- Supports the upper and lower skins of a drone's port wing ahead of the aileron, so that they hold their shape and don't buckle.
- Datum: x outboard from the servo hatch's frame; y ahead from the front face of the aileron's web.
- The space ends at a hinge rib at x 688.
- A spar cap's rear edge closes it in front: y 66 at x 0, y 39 at x 688.
- Height between the skins: 31 in front and 20 at the web at x 0; 19 and 13 at x 688. Both skins are curved.
- Skins: formed polycarbonate, 1 thick.
- At 3.8 g the wing carries 2.2 kPa on average.
- The skins are closed over it last, so it must go in from above.
- It must not soak up water. 40 a year.

Over a 66 mm gap, 2.2 kPa would bow a 1 mm polycarbonate skin by more than 2 mm if its edges only rested. Ribs would shorten the gap, but each would show as a ridge. A full core holds the skin everywhere.

The load on it is tiny, so I use rigid closed-cell foam of 32 kg/m³. The piece weighs about 25 g and takes up no water.

It is routed from a block in two set-ups, one for each curved face. Both faces stop 0.15 short of the skins for glue. In plan it is a plain taper, 65 wide at the inner end and 39 at the outer, with 0.5 free at the spar cap and glue at the web. The ends stop 12 short of their neighbours, so it drops in without being forced.

The part in FreeCAD (millimetres):

```python
"""Port middle core. Here x runs outboard from the wing's root and y aft from the aileron's hinge line; the brief's datum lies at x 654, y -14, and its y runs the other way."""

import math
import FreeCAD as App
import Part
from FreeCAD import Vector

SIDES = (1, -1)
SKIN = 1.0
BOND = 0.1  # glue line between cut faces
BED = 0.15  # glue line on the free side of a formed shell
EDGE = 0.6  # half the thickness of a trailing edge
WING_LENGTH = 1760
WING = ((0, -216, 71, 45, 7), (WING_LENGTH, -72, 24, 14, 2))  # y from the aileron's hinge line
THIN_PLY = 3
LIP = 8  # bonded lap of a fairing under a shell
CAP_W = (30, 8)
CAP_X = (LIP + 1, WING_LENGTH - LIP - 1)
CAP_Y = (-120, -41)
AILERON_X = (600, 1342)
AILERON_WEB_Y = -11
SERVO_HATCH = (552, 644, -79, -18)
BRIDGE_OUT = 10
BRIDGE_X = (SERVO_HATCH[0] - BRIDGE_OUT, SERVO_HATCH[1] + BRIDGE_OUT)


def row_at(rows, s):
    """A table's values at station s."""
    a, b = rows
    t = (s - a[0]) / (b[0] - a[0])
    return [u + (v - u) * t for u, v in zip(a[1:], b[1:])]


def foil_point(rows, s, t, wall=0.0):
    """(y, z) on the aerofoil at station s, wall inside it: t is 1 and -1 at the upper and lower trailing edge, 0 at the nose."""
    if wall:
        here = Vector(*foil_point(rows, s, t))
        way = Vector(*foil_point(rows, s, t + 0.001)) - Vector(*foil_point(rows, s, t - 0.001))
        way.normalize()
        inward = Vector(way.y, -way.x, 0)
        flare = (Vector(*foil_point(rows, s + 0.5, t)) - Vector(*foil_point(rows, s - 0.5, t))).dot(inward)
        inside = here + inward * (wall * math.hypot(1, flare))
        return inside.x, inside.y
    front, back, thick, camber = row_at(rows, s)
    u = t * t
    half = 5 * thick * (0.2969 * abs(t) - 0.126 * u - 0.3516 * u**2 + 0.2843 * u**3 - 0.1036 * u**4) + EDGE * u  # NACA thickness form
    return front + (back - front) * u, math.copysign(half, t) + 6.75 * camber * u * (1 - u) ** 2


def foil_end(rows, s, wall):
    """The t at which the room inside an aerofoil ends."""
    low, end = 0.5, 1.0
    while end - low > 1e-5:
        t = (low + end) / 2
        upper, lower = (foil_point(rows, s, side * t, wall)[1] for side in SIDES)
        low, end = (t, end) if upper - lower > EDGE else (low, t)
    return end


def round_foil(end):
    return [end * k / 14 * (0.6 + 0.4 * (k / 14) ** 2) for k in range(-14, 15)]


def closed_foil(points):
    curve = Part.BSplineCurve()
    curve.interpolate(Points=points, Parameters=[float(i) for i in range(len(points))])
    return Part.Wire([curve.toShape(), Part.LineSegment(points[-1], points[0]).toShape()])


def foil(rows, s, wall):
    """The closed aerofoil at station s, across x."""
    outline = [foil_point(rows, s, t, wall) for t in round_foil(foil_end(rows, s, wall))]
    return closed_foil([Vector(s, y, z) for y, z in outline])


def along_cap(ends, x):
    return ends[0] + (ends[1] - ends[0]) * (x - CAP_X[0]) / (CAP_X[1] - CAP_X[0])


def behind_cap(x):
    return along_cap(CAP_Y, x) + along_cap(CAP_W, x) / 2 + 0.5


def core_body():
    return Part.makeLoft([foil(WING, s, SKIN + BED) for s in (-6, WING_LENGTH + 6)], True, True)


def core_plan():
    """Corners of the middle core behind the spar."""
    web = AILERON_WEB_Y - THIN_PLY
    ends = (BRIDGE_X[1] + 12, AILERON_X[1] - 12)
    return [(x, behind_cap(x)) for x in ends] + [(x, web - BOND) for x in ends[::-1]]


def wing_core():
    """Rigid foam, bonded to both skins: it keeps them from buckling."""
    corners = [Vector(x, y, -40) for x, y in core_plan()]
    plan = Part.Face(Part.makePolygon(corners + corners[:1]))
    return plan.extrude(Vector(0, 0, 80)).common(core_body())


result = wing_core()
Part.show(result)
```
